- Joins the mouth of a cold stainless liner to the painted steel front of an incubator, and keeps heat from passing between them.
- All sizes are centred on the door opening.
- Liner mouth: 571.5 x 845.5 mm outside, corner radius 30.8. It ends level with the back of the front sheet.
- Opening in the front sheet: 580 x 854 mm, corner radius 35.
- The part lies against the back of that sheet and round the liner. Neither foam nor damp may pass these joints.
- Behind the sheet, a steel plate begins 440.5 mm above the centre.
- Foam rises against its back and outer edge and bonds to it.
- Chamber at 2 to 50 °C, room at 15 to 30 °C; wiped with water and ethanol.
- Yearly need: 1,000.

Two metal skins have to be joined without touching, so the piece is a flat plastic ring. ABS conducts far less heat than steel and takes adhesive well. I cut it with a router from 6 mm sheet: a laser would melt the edge and give off hydrogen cyanide, and a mould this large would be hard to pay for with 1,000 a year, though the sheet's middle is left over.

The inner opening is 573.5 x 847.5 mm, corner radius 31.8, which leaves 1 mm all round the liner for elastic sealant. A gap of 0.1 mm would be too little. Over the long side ABS shrinks about 0.06 mm more than stainless steel per degree, so 4 °C of cooling would use up the whole 0.2 mm of play, before any scatter in the folded liner. In use, a liner warmed from 20 to 50 °C grows by about 0.2 mm at each end of that side. That is twice the thickness of such a thin joint, but about a fifth of this one, which an elastic sealant can follow. The outside is 604 x 878 mm. This gives a 12 mm bonding lap behind the front sheet on every side and stays 1.5 mm below the steel plate.

About 3 mm of plastic shows between sealant and sheet; with the sealant, that strip is the thermal break. It is also where ethanol reaches the ABS, so crazing there has to be tested.

The part in OpenSCAD (millimetres):

```openscad
// Breaker. The liner's mouth is bedded in it with sealant.

$fn = 96;

T_INOX = 0.76;
LINER = [570, 844];
LINER_R = 30;
BREAKER_T = 6;
BREAKER_W = 17;
SEALANT_T = 1;  // all round the liner, for scatter and thermal movement

eps = 0.01;

function grown(size, by) = [size[0] + 2 * by, size[1] + 2 * by];

module rounded_rectangle(size, r) {
    offset(r = r)
        square([size[0] - 2 * r, size[1] - 2 * r], center = true);
}

module breaker() {
    difference() {
        linear_extrude(height = BREAKER_T)
            rounded_rectangle(grown(LINER, BREAKER_W), LINER_R);
        translate([0, 0, -eps])
            linear_extrude(height = BREAKER_T + 2 * eps)
                rounded_rectangle(grown(LINER, T_INOX + SEALANT_T), LINER_R + T_INOX + SEALANT_T);
    }
}

breaker();
```
